This part fixes a propeller to a bought motor on a four-rotor research craft. It is for the rotors that turn anticlockwise, seen from above. Two a year.

Heights are from the top face of the motor's rotating bell.

1. The motor shaft is 2.99 mm in diameter and stands 6.5 mm high. It has two opposed flats, 2.5 mm across and 4 mm long, centred at 3 mm.
2. Air holes in the bell start 6 mm from the axis and must stay open.
3. The propeller's hub is 12 mm across and 5 mm high, with a 5 mm bore. Its underside sits at 6 mm.
4. A 1 mm washer and a standard M5 nut, 4.7 mm high, go on top.
5. It carries 6 N of thrust and 0.1 N m, at up to 6,000 rpm.
6. It must run true and balanced, and the nut must not work loose in flight.

Running true means that shaft bore, propeller seat and stem share one axis, so the part is turned from 7075-T6 bar. The body is 12 mm across and 6 mm high. A 1 mm bevel narrows its foot to 10 mm, clear of the air holes.

The bore is 3.01 mm and 7 mm deep, 0.02 mm over the shaft, with 0.5 mm left above the shaft's end. Two opposed M3 set screws at 3 mm height press on the flats. One screw would put the part out of balance. Screws 4 mm long end inside the body.

The 5 mm stem rises to 17.5 mm, 0.8 mm above the nut. Its top 7.5 mm is threaded M5, right-handed: on an anticlockwise rotor, drag turns the propeller and nut in the tightening direction. The seat's mean radius is 4.25 mm, so at a friction of 0.2 about 120 N of clamping carries 0.1 N m. The part is anodised black.

The model, in FreeCAD:

```python
"""Propeller adapter. The same shape takes a right-hand or a left-hand thread, so that drag tightens each nut.

Heights here are from the motor's mounting face, 22.5 mm below the top face of its bell.
"""

import FreeCAD as App
import Part
from FreeCAD import Vector

BELL_TOP = 22.5
LEAD_IN = 0.3
ADAPTER_D, ADAPTER_BEVEL, ADAPTER_TOP = 12, 1, 40
ADAPTER_BORE, ADAPTER_DRILL, ADAPTER_DEPTH = 3.01, 2.8, 7
STEM_D = 5
STEM_CHAMFER = 0.6
GRUB_D = 3
GRUB_Z = 25.5
PROP_Z = 28.5

bore_end = BELL_TOP + ADAPTER_DEPTH
drill_end = bore_end + 0.5

# Half section, with the stepped bore and its lead-in
points = [
    (ADAPTER_BORE / 2 + LEAD_IN, BELL_TOP),
    (ADAPTER_D / 2 - ADAPTER_BEVEL, BELL_TOP),
    (ADAPTER_D / 2, BELL_TOP + ADAPTER_BEVEL),
    (ADAPTER_D / 2, PROP_Z),
    (STEM_D / 2, PROP_Z),
    (STEM_D / 2, ADAPTER_TOP - STEM_CHAMFER),
    (STEM_D / 2 - STEM_CHAMFER, ADAPTER_TOP),
    (0, ADAPTER_TOP),
    (0, drill_end),
    (ADAPTER_DRILL / 2, drill_end),
    (ADAPTER_DRILL / 2, bore_end),
    (ADAPTER_BORE / 2, bore_end),
    (ADAPTER_BORE / 2, BELL_TOP + LEAD_IN),
]
profile = Part.makePolygon([Vector(x, 0, z) for x, z in points + points[:1]])
adapter = Part.Face(profile).revolve(Vector(0, 0, 0), Vector(0, 0, 1), 360)

# Grub screw hole, right across
grub = Part.makeCylinder(GRUB_D / 2, ADAPTER_D + 2, Vector(-ADAPTER_D / 2 - 1, 0, GRUB_Z), Vector(1, 0, 0))
adapter = adapter.cut(grub)

result = adapter
Part.show(result)
```
